- What it does: turns a stream of pesticide into drops by flinging it off a spinning rim.
- Drive: 500 W, 0.4 N m motor, up to 12,000 rpm. Rim speed wanted at that speed: at least 45 m/s.
- Datum: the step on the motor's 6 mm shaft. Below it the shaft is D-shaped for 10.8 mm, with its flat 2.4 mm from the axis, and has an M3 thread in its end for a screw and a 9 mm washer.
- Up to 8 L/min falls from a 7 mm hole centred 12 mm off the axis.
- A fixed plate lies 1.3 mm above the datum. Its screw heads reach 0.4 mm below the datum, at radius 9 to 15 and 23 to 29.
- Nothing limits the room below or outside.
- Quantity: 4,000 a year.

Power sets the diameter. Liquid that leaves at rim speed takes 0.133 kg/s times speed squared. At 86 mm the rim runs at 54 m/s and takes 390 W. A 100 mm disc would need 525 W, more than the motor has.

I mould it in acetal, which stands up to wet chemicals. Spinning stress is small: 1,410 x 54² is about 4 MPa.

A flat floor, 3 mm below the datum and reaching to radius 16, catches the whole stream. Beyond it the dish falls at 11° to the rim, which also keeps it clear of the screw heads. Its wall is 2 mm throughout. Twenty-four ribs, 1.2 mm wide and 1.8 mm high, carry the liquid round with the disc and fling it off the rim.

The hub has a D-shaped bore, so the flat drives it. It is 11 mm long, 0.2 mm more than the shaft's end, so the screw always clamps the disc against the step.

The part in CadQuery (millimetres):

```python
"""Spray disc."""

import math
import cadquery as cq

DISC_D = 86
DISC_HUB = 11
DISC_SHAFT = 6
DISC_FLAT = 2.4

r = DISC_D / 2
plate = (
    cq.Workplane("XZ")
    .polyline([(0, 0), (6, 0), (6.1, -3), (16, -3), (r, -8.4), (r, -10.4), (16, -5), (6.1, -5), (6, -DISC_HUB), (0, -DISC_HUB)])
    .close()
    .revolve(360, (0, 0, 0), (0, 1, 0))
)

# ribs fling the liquid off the rim
rib = (
    cq.Workplane("XZ")
    .polyline([(17, -4), (r - 1, -9), (r - 1, -6.4), (17, -1.4)])
    .close()
    .extrude(0.6, both=True)
)
for k in range(24):
    plate = plate.union(rib.rotate((0, 0, 0), (0, 0, 1), 15 * k))

bore_r = (DISC_SHAFT + 0.1) / 2
flat = DISC_FLAT + 0.05
half = math.sqrt(bore_r**2 - flat**2)
bore = (
    cq.Workplane("XY")
    .moveTo(flat, -half)
    .lineTo(flat, half)
    .threePointArc((-bore_r, 0), (flat, -half))
    .close()
    .extrude(-DISC_HUB)
)

result = plate.cut(bore)
```
